Tools of up to 5 kg are bolted to the last link of a robot arm, which this piece forms. Heights count back from the tool face, which follows ISO 9409-1-50-4-M6: a 63 mm register, a 31.5 mm recess, four M6 threads and a 6 mm pin hole on a 50 mm circle. At the rear the last joint's spigot, 69.97 mm across, ends at 35 mm; it has ten radial M3 threads at 42 mm and a 3 mm dowel at radius 31.75. An elastic band 1.5 mm thick, 81 mm across, covers that seam from 39 mm on. Inside goes a 54 mm round circuit board, held by four M2.5 screws on a 47 mm circle. One M8 × 1 socket and two M8 × 1 push buttons, each with an 8 mm threaded body and a 10 mm collar, sit on the side at 0°, 90° and 180°. The joint turns it with up to 36 N m. Ink must not get in. 800 a year.

A round cup with one accurate face suits turning, so I make it from 6061-T6, mill the recess and three small seats, and anodise it.

The cup's floor closes the arm against ink. It is 13 mm thick at the M6 threads, and their drill points stop 1 mm short of the inside, so no bolt hole leaks. Under the 6 mm deep recess 7 mm remain.

The side wall is 9 mm thick where socket and buttons go in, enough for the full 8 mm of their threads. Each gets a flat seat 11 mm across, milled into the round side, on which its seal can press.

The rear is a skirt bored to 70 mm, which slides over the joint's spigot. It has an O-ring groove and ten countersunk holes. At 2 kN a screw and a friction of 0.1, they hold 10 × 2000 × 0.1 × 0.035 = 70 N m, about twice the joint's peak. A reamed hole for the dowel fixes the angle of the tool face.

The part in build123d (millimetres):

```python
"""Tool flange. z points back into the arm and the tool face lies at z = -105, so heights from the tool face are z + 105."""

import math
from dataclasses import dataclass
from build123d import *

SEAM, SKIRT, SPIGOT_STOP, PORT_FLANGE = 9, 8, 4, 5
BAND_THICK = 1.5
SKIRT_WALL, SPIGOT_WALL, SEAM_SCREW_AT = 4, 6.5, 3
SEAM_HEAD = 5.5
SEAM_HEAD_RIM = 0.4
DOWEL = 3
SEAM_GROOVE = -2.6
LEAD_IN = 0.5
SLANT = 26
BEARING_WIDTH = 7
BEARING_SECTION = 6
TUBE_BEARING_WIDTH = 4
PRELOAD_GAP = 1
CAM_RECESS = 3
CAM_WEB = 2.5
BRAKE_HEIGHT = 14
NUT = 2.5
ENCODER_GAP = 0.5
READER = 3.5
CARRIER = 3
BOARD_LIFT = 4
PILLAR = 28
CORD_GROOVE = 2
TOOL_FACE, TOOL_BODY, TOOL_REGISTER, TOOL_RECESS, TOOL_RECESS_DEPTH, TOOL_BOLTS = -105, -100, 31.5, 15.75, 6, 25
FITTING_HEIGHT = -86
FITTING_SEAT = 37.5
FITTING_WELL = 11
TOOL_FLOOR = -92
TOOL_BOARD_SCREWS = 23.5
TOOL_BOARD_START = 26
BUTTON_ANGLES = (90, 180)
PITCH = {2: 0.4, 2.5: 0.45, 3: 0.5, 4: 0.7, 6: 1, 8: 1, 10: 0.5, 17: 1}  # from M8 on, the fine threads of panel fittings and lock nuts


@dataclass(eq=False)
class Size:
    """One of the two sizes of joint. Round sizes are radii; z is the joint's axis and x its port's."""

    name: str
    belly: float  # the barrel at its widest
    rim: float  # the barrel and the port at their seams
    nose: float  # from the port's axis to the output end
    port: float  # from the joint's axis to the port's shoulder
    top: float  # the cap's face
    parting: float  # the slanted rim, on the axis
    reach: float  # half the height of the port's blend
    dish: float
    wall: float
    seam_screws: int
    gear: float  # the reducer's outer ring
    gear_bolts: float
    spline: float  # its circular spline
    spline_bolts: float
    spline_proud: float
    teeth: float  # its pitch circle
    bolt: float
    bolts: int
    cam_screw: float
    o_ring: float
    shaft: float
    shaft_bore: float
    stator: float
    rotor: float
    stack: float
    stator_front: float
    casing: float
    lead_notch: float  # width
    brake: float
    brake_bolts: float
    pillars: float
    tube: float
    tube_journal: float
    tube_bore: float
    tube_bearing: float
    clip: float  # the shaft's snap ring: thickness, width, and the depth of its groove
    clip_width: float
    clip_groove: float
    nut: float  # across its flats
    output_track: float
    motor_track: float
    board: float
    board_flat: float
    board_hole: float
    tube_socket: float  # the mouth of the socket for the bus that comes through the tube
    motor_socket: float
    pegs: tuple  # holes for the sockets' pegs: x, y, diameter
    bridges: tuple  # the middle of each half bridge: x, y, angle
    pad: tuple  # the thermal pad under it: length, width
    tie: float
    bundle: float  # of the bus
    plate_flat: float
    posts: float  # the circle of the cap's screws, and of the board's
    low_lug: float

    def __post_init__(self):
        self.skirt = self.rim - BAND_THICK
        self.spigot = self.skirt - SKIRT_WALL
        self.throat = self.spigot - SPIGOT_WALL
        self.dowel = self.spigot - SPIGOT_WALL / 2
        self.seam = -self.nose - SEAM
        self.offset = self.port - self.seam
        self.flange_back = self.seam - SPIGOT_STOP
        self.flange_rim = 3 - self.nose
        self.gear_front = 8 - self.nose
        self.spline_front = self.gear_front - self.spline_proud
        self.cam_front = self.spline_front + 1
        self.shaft_front = self.cam_front + CAM_RECESS + CAM_WEB
        self.cam_bolts = (self.shaft + self.shaft_bore) / 2
        self.bearing = self.shaft + BEARING_SECTION
        self.retainer_bolts = self.bearing + 3
        self.pilot = self.spline + 0.5
        self.seal = self.shaft + 5
        self.tail = self.shaft - 0.5
        self.seat_bore = self.casing + 0.5
        self.stator_back = self.stator_front + self.stack
        self.lead = self.stator - 1.8
        self.rear_bearing = self.stator_back + 6
        self.casing_back = self.rear_bearing + BEARING_WIDTH + PRELOAD_GAP + 2
        self.brake_back = self.casing_back + BRAKE_HEIGHT
        self.shaft_back = self.brake_back + 6
        self.tube_seat = self.shaft_back - TUBE_BEARING_WIDTH - 1.5
        self.tracks = self.shaft_back + 4
        self.tube_back = self.tracks + NUT + 0.5
        self.reader = self.motor_track + 3
        self.carrier = self.tracks + ENCODER_GAP + READER
        self.board_at = self.carrier + CARRIER + BOARD_LIFT
        self.cap_seat = self.low_lug + PILLAR
        self.port_plane = Plane((self.port, 0, 0), x_dir=(0, 1, 0), z_dir=(1, 0, 0))
        self.rim_plane = Plane.XY.offset(self.parting).rotated((0, -SLANT, 0))


SMALL = Size(
    "Small", belly=42, rim=40.5, nose=57, port=50, top=72, parting=36, reach=48, dish=26, wall=3.5, seam_screws=10,
    gear=35, gear_bolts=32, spline=25, spline_bolts=22, spline_proud=7, teeth=18, bolt=3, bolts=8, cam_screw=2, o_ring=27.75,  # size 14 hat unit
    shaft=10, shaft_bore=6.5, stator=25, rotor=16, stack=14, stator_front=-19, casing=28.5, lead_notch=7, brake=22, brake_bolts=19, pillars=25.5,
    tube=6, tube_journal=5, tube_bore=4, tube_bearing=7.5, clip=1.2, clip_width=1.75, clip_groove=0.4, nut=12, output_track=13, motor_track=19,
    board=34.5, board_flat=25, board_hole=7, tube_socket=21, motor_socket=25, tie=10, bundle=1.4, plate_flat=26, posts=30.5, low_lug=19,
    pegs=((-2.5, 21.78, 1.7), (2.5, 21.78, 1.7)), bridges=((-15, 14, 90), (0, 18.3, 0), (12, 12, 270)), pad=(10, 4),
)


def chamfered(corners):
    """Corners (radius, height); one with a third number is chamfered by that much."""
    points = []
    for k, (r, z, *cut) in enumerate(corners):
        if not cut:
            points.append((r, z))
            continue
        for other in (corners[k - 1], corners[(k + 1) % len(corners)]):
            share = cut[0] / math.dist((r, z), other[:2])
            points.append((r + (other[0] - r) * share, z + (other[1] - z) * share))
    return points


def section(corners, plane=Plane.XY):
    """The half section of a round piece about the plane's z axis."""
    with BuildSketch(Plane(plane.origin, x_dir=plane.x_dir, z_dir=-plane.y_dir)) as sketch:
        with BuildLine():
            Polyline(chamfered(corners), close=True)
        make_face()
    return sketch.sketch


def ring(inner, outer, low, high):
    return [(inner, low), (outer, low), (outer, high), (inner, high)]


def bolt_circle(radius, z, count, facing=1, start=0, plane=Plane.XY):
    """Places on a circle, with z out of the face: up (1) or down (-1)."""
    return [plane.location * Rot(0, 0, start + k * 360 / count) * Pos(radius, 0, z) * Rot(0 if facing > 0 else 180, 0, 0) for k in range(count)]


def radial(radius, z, angles, plane=Plane.XY):
    """Places on a round face, with z outward."""
    return [plane.location * Rot(0, 0, angle) * Pos(radius, 0, z) * Rot(0, 90, 0) for angle in angles]


@dataclass
class Holes:
    places: list
    d: float
    depth: float
    tap: float = 0
    thread: float = 0
    sink: float = 0
    reamed: bool = False


def tapped(places, size, thread):
    return Holes(places, size - PITCH[size], thread + 2 * PITCH[size], size, thread)


def drill(*patterns):
    """Cuts holes in the piece that is being built; blind ones end in the drill's point."""
    for h in patterns:
        mouth, point = (h.tap or h.d) / 2, h.d / 2 * math.tan(math.radians(31))
        side = [(0, 1), (h.sink / 2 + 1, 1), (mouth, mouth - h.sink / 2)] if h.sink else [(0, 0.1), (mouth, 0.1)]
        if h.tap:
            side += [(mouth, -h.thread), (h.d / 2, -h.thread)]
        cutter = revolve(section([*side, (h.d / 2, -h.depth), (0, -h.depth - point)]), mode=Mode.PRIVATE)
        with Locations(*h.places):
            add(cutter, mode=Mode.SUBTRACT)


def seam_places(j, radius, plane):
    """At 2 kN each the screws take up the play and clamp the skirt on the spigot; friction alone holds the joint's peak torque."""
    return radial(radius, SEAM_SCREW_AT, [(k + 0.5) * 360 / j.seam_screws for k in range(j.seam_screws)], plane)


def seam_groove(j):
    """For an O-ring on the spigot, inboard of the screws."""
    return ring(j.spigot - 1, j.spigot + 1.1, SEAM_GROOVE, SEAM_GROOVE + CORD_GROOVE)


def skirt_holes(j, plane):
    return [Holes(seam_places(j, j.skirt - SEAM_HEAD_RIM, plane), 3.2, SKIRT_WALL + 1, sink=SEAM_HEAD),
            Holes(bolt_circle(j.dowel, -SPIGOT_STOP, 1, plane=plane), DOWEL + 0.05, PORT_FLANGE + 1, reamed=True)]


def tool_flange_outline():
    j, floor = SMALL, TOOL_FACE + TOOL_RECESS_DEPTH
    end = j.seam + SKIRT
    return [(0, floor), (TOOL_RECESS, floor), (TOOL_RECESS, TOOL_FACE, LEAD_IN), (TOOL_REGISTER, TOOL_FACE, LEAD_IN), (TOOL_REGISTER, TOOL_BODY), (j.rim, TOOL_BODY, 1.5),
            (j.rim, j.seam), (j.skirt, j.seam), (j.skirt, end, 0.3), (j.spigot, end, LEAD_IN), (j.spigot, j.flange_back), (j.throat, j.flange_back, LEAD_IN),
            (j.throat, TOOL_FLOOR), (0, TOOL_FLOOR)]


def tool_face_holes():
    """Four M6 and the 6 H7 pin hole of ISO 9409-1."""
    return [tapped(bolt_circle(TOOL_BOLTS, TOOL_FACE, 4, -1, 45), 6, 8.5), Holes(bolt_circle(TOOL_BOLTS, TOOL_FACE, 1, -1), 6, 7, reamed=True)]


def tool_board_holes():
    return tapped(bolt_circle(TOOL_BOARD_SCREWS, TOOL_FLOOR, 4, 1, TOOL_BOARD_START), 2.5, 6.5)


def fitting_holes():
    return tapped(radial(FITTING_SEAT, FITTING_HEIGHT, (0, *BUTTON_ANGLES)), 8, 12)


with BuildPart() as flange:
    revolve(section(tool_flange_outline()))
    revolve(section(seam_groove(SMALL), Plane.XY.offset(SMALL.seam)), mode=Mode.SUBTRACT)
    with Locations(*fitting_holes().places):
        Cylinder(FITTING_WELL / 2, 5, align=(Align.CENTER, Align.CENTER, Align.MIN), mode=Mode.SUBTRACT)
    drill(*tool_face_holes(), tool_board_holes(), fitting_holes(), *skirt_holes(SMALL, Plane.XY.offset(SMALL.seam)))

result = flange.part
```
